The part closes the top of a tall, narrow robot's frame and carries its cap, with screen and electronics, under 2 kg. Weight this high, nearly 950 mm up, makes the robot nod in braking.

Datum: robot's middle, drive axle (-y forward), shelf underside.

- Posts: inner faces at x ±163.5, M4 screws from outside at y -140, -18 and 178, 11.5 mm up.
- Front panel at y -212: M4 screws at x -75, 0 and 75, 11.5 mm up. Beyond x ±128 it curves back, with an inner radius of 39 mm; keep the shelf's corners inside it.
- Cap: rests 2 mm up. It slides 8 mm forward on two headed studs, shoulder 5.5 × 2.3 mm, head 9 mm, which end at (±146, -180). Two M4 screws from below then fix it at (±110, 214).
- Leads rise at x ±28, y 216; keep them free.
- Room: a compartment's roof lies 3 mm below; above, 26 mm are free at the edges and 5 mm in the middle, where the cap's wiring hangs.
- Make 2,000 a year.

Weight decides the material. The shelf has about 300 cm³ of metal, so 5052 aluminium saves some 1.5 kg over steel at the height where it hurts most. That alloy also bends without cracking. The sheet is 2 mm thick, laser cut and bent.

With only 3 mm free below, all four flanges turn up. They are 18 mm high. The front and side ones hold nine clinched M4 nuts for the panel and the posts.

The cap hooks on through two keyholes. A 10.5 mm entry passes the stud's head, and a 6.5 mm slot ahead of it holds the shoulder. The 2 mm sheet fits under the 2.3 mm shoulder with a little play, so the cap slides freely.

Two tabs reach back to y 222 for the cap's screws. The rear flange is shortened to 184 mm to fit between them, and the leads rise behind it.

The part in build123d (millimetres):

```python
"""Top shelf."""

from build123d import *

WIDTH, DEPTH, CORNER = 400, 490, 72
CX = WIDTH / 2 - CORNER
FACE_Y = DEPTH / 2
WALL = 3
SIDES = (1, -1)
CAP_STUD, CAP_SCREW = (146, -180), (110, 214)
KEY_SLIDE = 8
KEY_SLOT = 6.5
KEY_ENTRY = 10.5
KEY_PAST = 0.5
CABIN = {"upper": (625, 315), "lower": (309, 235)}  # floor, height
FASCIA_INSET = 25
FASCIA_SCREW_X = (-75, 0, 75)
SEAL_T = 3
SEAL_SQUEEZE = 1
LINER_INSET = FASCIA_INSET + WALL + SEAL_T - SEAL_SQUEEZE
LINER_PAD = (20, 340, 4)
FRAME_X, FRAME_FRONT_Y, FRAME_REAR_Y = 163.5, LINER_INSET + WALL - FACE_Y, 202
SHELF_T, SHELF_FLANGE, SHELF_NUT = 2, 18, 11.5
SHELF_Z = {"bottom": CABIN["lower"][0] - WALL - LINER_PAD[2], "middle": CABIN["upper"][0] - WALL - LINER_PAD[2], "top": 946}  # the face away from the flanges
SHELF_WAY = {"bottom": -1, "middle": -1, "top": 1}
SHELF_SCREW_Y = (-140, -18, 178)
POST_Y = (-172, 0)
CLEAR = {3: 3.4, 4: 4.5, 5: 5.5, 6: 6.6}
CLINCH = {3: (4.2, 6.3, 1.5), 4: (5.4, 7.9, 2), 6: (8.7, 11, 4)}  # hole, body, height


def at(point, way=(0, 0, 1), x=None):
    """A place whose z points along way."""
    return Location(Plane(origin=point, x_dir=x or ((0, 1, 0) if way[0] else (1, 0, 0)), z_dir=way))


def pair(x, y):
    return [(s * x, y) for s in SIDES]


def shelf_nut_z(name):
    return SHELF_Z[name] + SHELF_WAY[name] * SHELF_NUT


def holes(d, points, z=0):
    """Upright through holes, as a body to cut with. A hole of a thread's own size is tapped."""
    with BuildPart() as pins:
        with Locations(*[(x, y, z) for x, y in points]):
            Cylinder(d / 2, 16)
    return pins.part


def flange(edge, out, up, length, height, t):
    """A square bend with an inner radius of t, and its leg. edge: the middle of the outside corner; out: the way its outer face looks."""
    with BuildPart() as leg:
        with BuildSketch(Plane(origin=edge, x_dir=out, z_dir=Vector(out).cross(Vector(up)))):
            with Locations((-2 * t, 2 * t)):
                Circle(2 * t)
                Circle(t, mode=Mode.SUBTRACT)
                Rectangle(2 * t, 2 * t, align=(Align.MIN, Align.MAX), mode=Mode.INTERSECT)
            with Locations((0, 2 * t)):
                Rectangle(t, height - 2 * t, align=(Align.MAX, Align.MIN))
        extrude(amount=length / 2, both=True)
    return leg.part


def shelf_nuts(name):
    """Each clinch nut's place on the outer face of a flange, and the way that face looks."""
    z = shelf_nut_z(name)
    return [((s * FRAME_X, y, z), (s, 0, 0)) for s in SIDES for y in SHELF_SCREW_Y] + [((x, FRAME_FRONT_Y, z), (0, -1, 0)) for x in FASCIA_SCREW_X]


def make_shelf(name, *patterns, rear_flange=2 * FRAME_X - 14):
    t, way, rear, nose, wing = SHELF_T, SHELF_WAY[name], FRAME_REAR_Y - 2, CX - 2, POST_Y[0] - 4
    side = [(nose, FRAME_FRONT_Y + 2 * t), (FRAME_X - 2 * t, wing), (FRAME_X - 2 * t, rear - 2 * t)]
    with BuildPart() as shelf:
        with BuildSketch():
            Polygon(*side, *[(-x, y) for x, y in side[::-1]], align=None)
        extrude(amount=way * t)
        add(flange((0, FRAME_FRONT_Y, 0), (0, -1, 0), (0, 0, way), 2 * nose - 4, SHELF_FLANGE, t))
        add(flange((0, rear, 0), (0, 1, 0), (0, 0, way), rear_flange, SHELF_FLANGE, t))
        for s in SIDES:
            add(flange((s * FRAME_X, (POST_Y[0] + rear - 7) / 2, 0), (s, 0, 0), (0, 0, way), rear - 7 - POST_Y[0], SHELF_FLANGE, t))
        with Locations(*[at((x, y, z - SHELF_Z[name]), out) for (x, y, z), out in shelf_nuts(name)]):
            Cylinder(CLINCH[4][0] / 2, 3 * t, mode=Mode.SUBTRACT)
        for d, points in patterns:
            add(holes(d, points), mode=Mode.SUBTRACT)
    return shelf.part


def key_slot(width, past):
    with BuildSketch() as slot:
        with Locations((0, (KEY_SLIDE - past) / 2)):
            SlotCenterToCenter(KEY_SLIDE + past, width, rotation=90)
    return slot.sketch


def keyhole(past=KEY_PAST):
    """About the stud as it sits; the head enters at +y."""
    with BuildSketch() as hole:
        add(key_slot(KEY_SLOT, past))
        with Locations((0, KEY_SLIDE)):
            Circle(KEY_ENTRY / 2)
    return hole.sketch


with BuildPart() as shelf:
    add(make_shelf("top", rear_flange=2 * CAP_SCREW[0] - 36))
    with BuildSketch():
        with Locations(*pair(CAP_SCREW[0], CAP_SCREW[1] - 10)):
            RectangleRounded(28, 36, 5)
    extrude(amount=SHELF_T)
    add(holes(CLEAR[4], pair(*CAP_SCREW)), mode=Mode.SUBTRACT)
    with BuildSketch():
        with Locations(*pair(*CAP_STUD)):
            add(keyhole())
    extrude(amount=SHELF_T, mode=Mode.SUBTRACT)

result = shelf.part
```
